- Forms the upper half of the hinge between a foam wing and its foam elevon.
- Datum: hinge line on the top surface.
- Both top surfaces lie in one plane at neutral, with a 1 mm gap centred on the line.
- The elevon's front edge is 294 mm long. The control horn's foot covers the surface from 7 to 20 mm behind the line and can clamp what lies under it.
- Under the foot a laminate plate is sunk flush into the elevon's foam: 99 mm along the line, centred on the horn, and 22 mm wide from the gap's edge.
- A film, from below, meets this part in the gap.
- Motion: 30° up, 34° down, all through each flight.
- The pushrod loads the hinge with up to 27 N near the horn, when the servo stalls at full throw.
- It must add almost no stiffness; damp grass.
- 12,000 a year, two per aircraft.

The hinge must bend freely and still hold along its whole length. Self-adhesive PET film 0.05 mm thick does both, and a steel-rule die cuts it to a plain strip that one person can lay against a jig.

It is 283 mm long, a little less than the elevon, so no end hangs over. At 20 mm wide it has 9.5 mm of bond on each side of the gap, and its rear edge reaches 3 mm under the horn's foot, which clamps it where the load is highest. If only 100 mm near the horn carries the 27 N, the film sees 27 / (100 × 0.05) = 5.4 MPa and the bond 0.03 MPa.

The corners are rounded to 1 mm. Adhesion to foam is the doubt, so the foam is primed and the joint needs a peel test.

The model, in OpenSCAD:

```openscad
// Hinge tape.

$fn = 96;

elevon_span = [-88, 195];
tape_w = 20;
tape_t = 0.05;  // film on top and a lining in the gap below, cemented to primed foam, in place of a thin foam web
corner_r = 1;

// A level rectangle about the origin with rounded corners.
module pad(size, radius) {
    offset(r = radius)
        square([size[0] - 2 * radius, size[1] - 2 * radius], center = true);
}

linear_extrude(height = tape_t)
    pad([tape_w, elevon_span[1] - elevon_span[0]], corner_r);
```
